In the swing drive of a cryogenic arm, this part holds the driven end of a lead screw against 126 N of thrust and carries a position sensor beside it. From the screw's axis, the aluminium base lies 21 mm below, with M3 screws and two 3 mm dowels coming up; an aluminium deck lies 12 mm above; an aluminium wall stands 17 mm to the far side, with a groove 0.8 deep whose upper flank is 3.5 above the axis; a cover plate stands 28.5 mm to the near side; an M3 stop screw for the slide that the lead screw drives runs parallel to it through this part, 3 mm to the near side and 8.5 mm above; and the 9.5 mm sensor runs parallel to the screw, 22.5 mm to the near side. The screw turns in two flanged bearings, 9 mm across with 10.3 mm flanges, one entered from each end of an 8 mm seat, and all of it works at 115 K in vacuum; 25 are needed a year.

Screw and sensor must stay parallel, so one milled block holds both, and their seats are reamed in one set-up. I use 6061 because base, deck and wall are aluminium and shrink with it.

The screw's part is 8 mm thick. A wing 26 mm long carries the sensor in a 9.5 mm bore, held by an M3 set screw from above. The bearing seat is 9.02 mm, because aluminium closes on a steel ring by nearly 0.02 mm when cold. Two M2 threads in front take a retainer for the bearing's flange.

A tenon 7 mm high enters the wall's groove and is pushed against the upper flank. It stands 0.6 mm proud, 0.2 short of the groove's floor, so that the shoulder seats. Two dowel holes and three M3 threads underneath place and hold the block, and further M3 threads take wall, deck, cover and stop screw.

The model, in OpenSCAD:

```openscad
// Bulkhead.

$fn = 96;
eps = 0.01;

// Turns that point z along each way
UP = [0, 0, 0];
DOWN = [180, 0, 0];
NEAR = [90, 0, 0];
FAR = [-90, 0, 0];
FRONT = [0, -90, 0];
REAR = [0, 90, 0];

LEAD_IN = 0.3;
SLIP = 0.01;  // play of a dowel in the piece that it locates
KEY = 0.8;
KEY_PLAY = 0.2;
DOWEL_D = 3.01;
DOWEL_L = 6;
COLD_PLAY = 0.02;  // an aluminium seat closes this much on its 9 mm steel bearing at 115 K
PITCH = [[2, 0.4], [2.5, 0.45], [3, 0.5], [4, 0.7], [5, 0.8], [6, 1]];  // ISO 261 coarse
DRIVE_Z = 38;
BASE_Z = 7;
BASE_T = 10;
BASE_TOP = BASE_Z + BASE_T;
SMALL_D = 9;
HOUSING_T = 8;
RETAINER_BOLT = 7.3;
RAIL_W = 7;
DRIVE_FLOOR = BASE_TOP - DRIVE_Z;
WALL_Y = 17;
SWING_STOP_AT = [-3, 8.5];
BULKHEAD_X = 134;
BULKHEAD_WING = [-14, 12];
BULKHEAD_WING_Y = -14;
BULKHEAD_BOLTS_Z = [-7, 0];
BULKHEAD_DECK_Y = [-10, 7.5];
BULKHEAD_FEET = [[4, 10], [4, -8], [-8, -21]];
BULKHEAD_DOWELS = [[4, 2], [6, -23]];
GROOVE_Y = WALL_Y + KEY;  // floor of the wall's groove
TENON_Y = GROOVE_Y - KEY_PLAY;  // the tenon stands clear of that floor, so that its shoulder seats
SIDE_Y = -28.5;
SIDE_LOW_BOLTS = [124.5, 141.5];
SIDE_LOW_Z = -7.5;
DECK_Z = 12;
LVDT_D = 9.5;
SWING_LVDT_Y = -22.5;
SWING_LVDT_SET_X = 133;

// A bore from its mouth at z = 0 downwards
module bore(d, depth) {
    translate([0, 0, -depth]) cylinder(d = d, h = depth + eps);
}

module tapped(m, at, way, depth) {
    for (p = at) translate(p) rotate(way) bore(m, depth + eps);
}

module blind(m, at, way, depth) {
    pitch = lookup(m, PITCH);
    for (p = at) translate(p) rotate(way) {
        bore(m, depth);
        bore(m - pitch, depth + 2 * pitch);
    }
}

module reamed(d, at, way, depth, through = true) {
    for (p = at) translate(p) rotate(way) {
        bore(d, depth + (through ? eps : 0));
        if (!through) bore(d - 0.2, depth + 1);
        translate([0, 0, -LEAD_IN])
            cylinder(r1 = d / 2, r2 = d / 2 + LEAD_IN + eps, h = LEAD_IN + eps);
    }
}

// What stands in the wall's groove.
module tenon(length) {
    translate([0, WALL_Y - eps, -RAIL_W / 2])
        cube([length, TENON_Y - WALL_Y + eps, RAIL_W]);
}

// The one at z = 0 starts in the tenon.
module wall_threads(x, heights, depth = 6) {
    for (z = heights) {
        y = z == 0 ? TENON_Y : WALL_Y;
        blind(3, [[x, y, z]], FAR, depth + y - WALL_Y);
    }
}

module bulkhead_holes() {
    reamed(SMALL_D + COLD_PLAY, [[HOUSING_T, 0, 0]], REAR, HOUSING_T);
    tapped(3, [[HOUSING_T, SWING_STOP_AT[0], SWING_STOP_AT[1]]], REAR, HOUSING_T);
    reamed(LVDT_D, [[BULKHEAD_WING[1], SWING_LVDT_Y, 0]], REAR, BULKHEAD_WING[1] - BULKHEAD_WING[0]);
    tapped(3, [[SWING_LVDT_SET_X - BULKHEAD_X, SWING_LVDT_Y, DECK_Z]], UP, DECK_Z - LVDT_D / 2 + 0.5);
    blind(3, [for (y = BULKHEAD_DECK_Y) [HOUSING_T / 2, y, DECK_Z]], UP, 6);
    blind(3, [for (p = BULKHEAD_FEET) [p[0], p[1], DRIVE_FLOOR]], DOWN, 7);
    wall_threads(HOUSING_T / 2, BULKHEAD_BOLTS_Z);
    blind(3, [for (x = SIDE_LOW_BOLTS) [x - BULKHEAD_X, SIDE_Y, SIDE_LOW_Z]], NEAR, 6);
    reamed(DOWEL_D + SLIP, [for (p = BULKHEAD_DOWELS) [p[0], p[1], DRIVE_FLOOR]], DOWN, DOWEL_L / 2 + 0.5, through = false);
    blind(2, [for (side = [-1, 1]) [0, side * RETAINER_BOLT, 0]], FRONT, 4.5);
}

front = BULKHEAD_WING[0];
rear = BULKHEAD_WING[1];
y = BULKHEAD_WING_Y;
edge = [[front, SIDE_Y], [rear, SIDE_Y], [rear, y], [HOUSING_T, y],
        [HOUSING_T, WALL_Y], [0, WALL_Y], [0, y], [front, y]];

module bulkhead() {
    difference() {
        union() {
            translate([0, 0, DRIVE_FLOOR])
                linear_extrude(DECK_Z - DRIVE_FLOOR)
                    offset(r = -3.2) offset(delta = 3.2) polygon(edge);
            tenon(HOUSING_T);
        }
        bulkhead_holes();
    }
}

bulkhead();
```
